- Carries the drive for a welding robot's last axis from a belt pulley, through a seal, to a mitre gear in the wrist.
- Datum: the wrist centre, measured outward along the shaft.
- Mitre gear: 8 mm bore, from 7.85 to 26 mm, held by a 3 mm spring pin across the shaft at 20.
- Two 688 bearings, 8 mm bore, inner rings 10.6 mm across: from 26 to 31 and from 46.5 to 51.5.
- Lip seal for a 10 mm shaft, from 42.5 to 45.5. The shaft enters it with the pulley's end first.
- Pulley: 8 mm bore, from 51.5 to 63.5, on a key 3 × 3 × 8 centred at 57.5. An M3 end screw with a washer must clamp it.
- Peak 0.96 N m, belt pull up to 200 N at 60 mm, 5,200 rpm. Grease on the gear's side.
- Quantity: 800 a year.

The seal needs 10 mm and everything else 8 mm, so one thicker length does three jobs. Between 31 and 46.5 mm the shaft is 10 mm across: it is the seal's track, and its ends are the shoulders for both bearings. Its outer end tapers to 9.4 mm over the last millimetre, to lead the lip on.

The shaft ends at 63 mm, 0.5 mm inside the pulley, so the end screw clamps the pulley against the bearing's inner ring. A keyseat 1.8 mm deep takes the key. The M3 hole runs under it with only 0.7 mm between, a thin place that I accept because the key carries just 240 N.

Belt pull bends the shaft by 200 N × 11 mm = 2.2 N m at the outer bearing, or 44 MPa. C45 takes that easily. It is turned, keyed and cross-drilled, hardened under the seal, where the lip runs at 2.7 m/s, and ground.

The model, in build123d:

```python
"""Cross shaft."""

import math
from typing import NamedTuple
from build123d import *

def top(z, x=0, y=0):
    return Plane((x, y, z), (1, 0, 0), (0, 0, 1))


def far(y, x=0, z=0):
    return Plane((x, y, z), (1, 0, 0), (0, 1, 0))


def front(x, y=0, z=0):
    return Plane((x, y, z), (0, 1, 0), (1, 0, 0))


def rect(x0, x1, y0, y1, r=0):
    return [(x0, y0, r), (x1, y0, r), (x1, y1, r), (x0, y1, r)]


THREAD = {3: (0.5, 2.5, 3.4, 5.5, 2.5), 4: (0.7, 3.3, 4.5, 7, 3), 5: (0.8, 4.2, 5.5, 8.5, 4), 6: (1, 5, 6.6, 10, 5), 8: (1.25, 6.8, 9, 13, 6),
          10: (1.5, 8.5, 11, 16, 8), 12: (1.75, 10.2, 13.5, 18, 10), 14: (2, 12, 15.5, 21, 12), 16: (2, 14, 18, 24, 14)}
CENTRE = [(0, 0)]


class Bolts(NamedTuple):
    """A set of screws. The plane is the tapped piece's face and looks toward the heads, which lie one grip above it."""
    size: int
    length: float
    grip: float
    points: list
    plane: Plane = Plane.XY
    through: float = 0  # thickness of a wall that is tapped right through

    def on(self, plane):
        return self._replace(plane=plane)

    @property
    def thread_depth(self):
        return self.through or self.length - self.grip + 2 * THREAD[self.size][0]

    @property
    def drill_depth(self):
        return self.through or self.thread_depth + 2 * THREAD[self.size][0]


class Seat(NamedTuple):
    """A bore, sunk from its plane, with a lead-in."""
    plane: Plane
    d: float
    depth: float
    lead: float = 0.5


class Motor(NamedTuple):
    """An AC servo motor with brake and absolute encoder; its flange lies on z = 0 and its shaft points to -z."""
    name: str
    frame: float
    length: float
    flange: float
    pilot: float
    circle: float
    screw: int
    shaft: float
    reach: float
    key: float
    grams: float
    encoder_turn: float = 0  # from the power socket to the encoder's


M5 = Motor("AC servo motor 200 V 100 W", 40, 92, 5, 30, 46, 4, 8, 22, 0, 650)
PULLEY_L = 12
PULLEY_WASHER = (26, 1.5)
MOTOR_Y = 41
PULLEY_Y = 51.5
KEY_W = 3
KEY_L = 8
KEY_SUNK = 1.8
SHAFT_END = MOTOR_Y + M5.reach
CROSS_SHAFT = dict(outside=[(3.6, 8), (4, 8.4), (4, 31), (5, 31), (5, 45.5), (4.7, 46.5), (4, 46.5), (4, SHAFT_END - 0.4), (3.6, SHAFT_END)])
PULLEY_BOLT = Bolts(3, 6, PULLEY_Y + PULLEY_L + PULLEY_WASHER[1] - SHAFT_END, CENTRE)  # draws the pulley against the outer bearing's inner ring
MITRE_PIN = Seat(far(8, 0, 20), 3, 16, 0)
CUT = Mode.SUBTRACT


def outline(corners):
    """A face in XY through corners (x, y) or (x, y, radius)."""
    points, arcs = [Vector(*c[:2]) for c in corners], []
    for k, corner in enumerate(corners):
        p, r = points[k], corner[2] if len(corner) > 2 else 0
        a, b = (points[k - 1] - p).normalized(), (points[(k + 1) % len(points)] - p).normalized()
        half = math.radians(a.get_angle(b)) / 2
        arcs.append((p + a * (r / math.tan(half)), p + (a + b).normalized() * (r / math.sin(half) - r), p + b * (r / math.tan(half))) if r else (p,))
    edges = []
    for before, arc in zip(arcs[-1:] + arcs, arcs):
        if (arc[0] - before[-1]).length > 1e-6:
            edges.append(Edge.make_line(before[-1], arc[0]))
        if len(arc) == 3:
            edges.append(Edge.make_three_point_arc(*arc))
    face = Face(Wire(edges))
    return face if face.normal_at().Z > 0 else -face


def prism(plane, corners, height, draft=0, edge=0):
    """The outline drawn out from its plane (backward if negative), narrowing by the draft, its far edge rounded."""
    face, way = plane * outline(corners), plane.z_dir * height
    solid = Solid.extrude_taper(face if height > 0 else -face, way, draft) if draft else Solid.extrude(face, way)
    return solid.fillet(edge, solid.faces().sort_by(Axis(plane.origin, way))[-1].edges()) if edge else solid


def spun(plane, section):
    """A half section (r, z) or (r, z, radius), turned about the plane's normal."""
    return plane * Solid.revolve(Plane.XZ * outline(section), 360, Axis.Z)


def tap(*sets):
    holes = []
    for b in sets:
        r, core = b.size / 2, THREAD[b.size][1] / 2
        hole = spun(top(0), [(0, 0), (r, 0), (r, -b.thread_depth), *([] if b.through else [(core, -b.thread_depth), (core, -b.drill_depth)]), (0, -b.drill_depth)])
        holes += [b.plane.location * Pos(x, y) * hole for x, y in b.points]
    add(holes, mode=CUT)


def bore(*seats):
    for s in seats:
        r = s.d / 2
        mouth = [(r, -s.lead), (r + s.lead, 0)] if s.lead else [(r, 0)]
        add(spun(s.plane, [(0, 0), (0, -s.depth), (r, -s.depth), *mouth]), mode=CUT)


def turned(shape):
    """A turned body from its outside and its bore, both listed with z rising."""
    outside = shape["outside"]
    inside = shape.get("inside") or [(0, outside[0][1]), (0, outside[-1][1])]
    revolve(Plane.XZ * outline(outside + inside[::-1]), Axis.Z)


def keyseat(r, z):
    add(prism(front(r - KEY_SUNK, 0, z), rect(-KEY_W / 2, KEY_W / 2, -KEY_L / 2, KEY_L / 2, KEY_W / 2), KEY_W), mode=CUT)


with BuildPart() as part:
    turned(CROSS_SHAFT)
    keyseat(4, PULLEY_Y + PULLEY_L / 2)
    tap(PULLEY_BOLT.on(top(SHAFT_END)))
    bore(MITRE_PIN)

result = part.part
```
